Landing leg for the left boom of a 14.5 kg drone; it fits on the boom's inboard side. The datum is the boom's axis, midway between its rotors, 199 mm above the ground.

The boom is 36 mm wide and 32 mm high with 14 mm corner radii. Behind its wall sit two tapped M4 plates, from 10.7 to 13.7 mm inboard of the axis, 6 mm below it, at 44 and 109 mm ahead of the datum. Thumb screws 14 mm long under their heads must hold the leg, so that it comes off without tools.

The centre of mass lies close to the datum. A third foot stands 776 mm behind it, and the aircraft must not tip forward or back onto its tail.

A 3 g landing puts 200 N up through the foot, with 100 N sideways if it slides. Wet grass, mud, -20 to 45 °C. 120 a year.

To keep the weight on all three feet, this one must stand ahead of the centre of mass. Its sole is 14 × 52 mm and reaches from 24 to 76 mm ahead of the datum.

The sideways 100 N is the hard case, because the leg is thin that way. Just below the head it bends with 100 × 0.178 = 17.8 N m. There the leg is 88 mm long, 15 mm thick and hollow with 1.6 mm walls, a section modulus of about 1,600 mm³. That gives 11 MPa, which PA12 bears well. Bending fades toward the ground, so the leg tapers to 44 × 8 mm.

The head is solid, because the screws clamp it. It is cut to the boom's curved side, so it cannot turn. The screw heads sit 25 mm from the boom's axis, which leaves 2.7 mm of thread in the plates.

Powder printing makes the hollow taper and the fitted head in one piece. A 4.2 mm hole in the sole lets out powder and later water. Paint finishes it.

CAD program (build123d, mm):

```python
"""Left leg."""

import functools
from build123d import *

DRAFT = 3
M4_HOLE = 4.5
BOOM_W = 36
BOOM_H = 16
BOOM_R = 14
POD_Y = 410
POD_D = 80
POD_BLEND = 70
KNOB_YS = (-109, -44)
KNOB_Z = -6
LEG_ROWS = [(-196, -19, -72, -28, 8), (-21, -17.5, -122, -34, 15), (7, -17.5, -124, -32, 15)]  # z, x, leading edge, trailing edge, thickness; the head is solid
LEG_WALL, FOOT = 1.6, (14, 52, 3)


def rod(d, start, end):
    way = Vector(end) - Vector(start)
    return Solid.make_cylinder(d / 2, way.length, Plane(start, z_dir=way))


def boom_plan(inset=0.0):
    with BuildSketch() as plan:
        Rectangle(BOOM_W - 2 * inset, 2 * POD_Y)
        with Locations((0, POD_Y), (0, -POD_Y)):
            Circle(POD_D / 2 - inset)
        fillet([v for v in plan.vertices() if abs(abs(v.X) - BOOM_W / 2 + inset) < 1e-6], POD_BLEND + inset)
    return plan.sketch


@functools.cache
def boom_half(inset=0.0):
    with BuildPart() as half:
        extrude(boom_plan(inset), BOOM_H - inset)
        draft(half.faces().filter_by(lambda f: abs(f.normal_at().Z) < 0.5), Plane.XY, DRAFT)
        fillet(half.edges().group_by(Axis.Z)[-1], BOOM_R - inset)
    return half.part


@functools.cache
def boom_solid(inset=0.0):
    with BuildPart() as boom:
        add(boom_half(inset))
        mirror(about=Plane.XY)
    return boom.part


def blade_solid(rows, inset=0.0, ruled=False):
    """Level sections with round ends, from rows of z, x, front, rear and width."""
    wires = []
    for z, x, front, rear, width in rows:
        with BuildSketch(Plane((x, (front + rear) / 2, z))) as section:
            SlotOverall(rear - front - 2 * inset, width - 2 * inset, rotation=90)
        wires.append(section.sketch.wire())
    return Solid.make_loft(wires, ruled)


@functools.cache
def make_leg():
    z, x, front, rear, _ = LEG_ROWS[0]
    with BuildPart() as leg:
        add(blade_solid(LEG_ROWS, ruled=True))
        with BuildSketch(Plane((x, (front + rear) / 2, z))):
            RectangleRounded(*FOOT[:2], 4)
        extrude(amount=-FOOT[2])
        with BuildPart(mode=Mode.SUBTRACT):
            add(blade_solid(LEG_ROWS[:2], LEG_WALL, True))
        add(boom_solid(-0.03), mode=Mode.SUBTRACT)
        add(rod(4.2, (x, (front + rear) / 2, z - FOOT[2]), (x, (front + rear) / 2, z + 2)), mode=Mode.SUBTRACT)  # drain
        add([rod(M4_HOLE, (-30, y, KNOB_Z), (0, y, KNOB_Z)) for y in KNOB_YS], mode=Mode.SUBTRACT)
    return leg.part


result = make_leg()
```
